A small gear shaft in a robot's wrist runs in two 6902 ball bearings, 15 × 28 × 7 mm, whose centres lie 20 mm apart. Something must hold their inner rings at that distance on the 15 mm shaft. An M5 screw at the shaft's end clamps the whole stack against a shoulder with about 6 kN. The outer rings stand still, and begin at about 23 mm diameter. Everything runs in grease. Each robot has two such shafts, which makes 400 pieces a year.

With 7 mm bearings 20 mm apart, the gap to fill is 13 mm. A plain ring does it, pressing on the inner rings only.

I bore it 15.2 mm, so it slides over the shaft without locating on it. Outside it is 19 mm. That leaves about 2 mm all round to the standing outer rings, so nothing rubs. Within its 0.3 mm chamfers each end face still has about 70 mm², and 6 kN makes 86 MPa there, light work for C45 without hardening.

The end faces matter most: if they aren't parallel, the clamp bends the shaft. It is turned from tube in two chuckings, one for each end. Two chuckings alone don't make the faces parallel, so for the second the finished face seats against a stop in bored soft jaws, and the two must be parallel within 0.01 mm. The chamfers keep burrs off the bearing faces.

The model, in FreeCAD:

```python
"""Cross shaft spacer."""

import FreeCAD as App
import Part
from FreeCAD import Vector

CROSS_BEARINGS = (26, 46)

z0, z1 = CROSS_BEARINGS[0] + 7, CROSS_BEARINGS[1]
spacer = Part.makeCylinder(19 / 2, z1 - z0, Vector(0, 0, z0))
spacer = spacer.cut(Part.makeCylinder(15.2 / 2, z1 - z0, Vector(0, 0, z0)))
rims = [e for e in spacer.Edges if isinstance(e.Curve, Part.Circle)]
spacer = spacer.makeChamfer(0.3, rims)

result = spacer
Part.show(result)
```
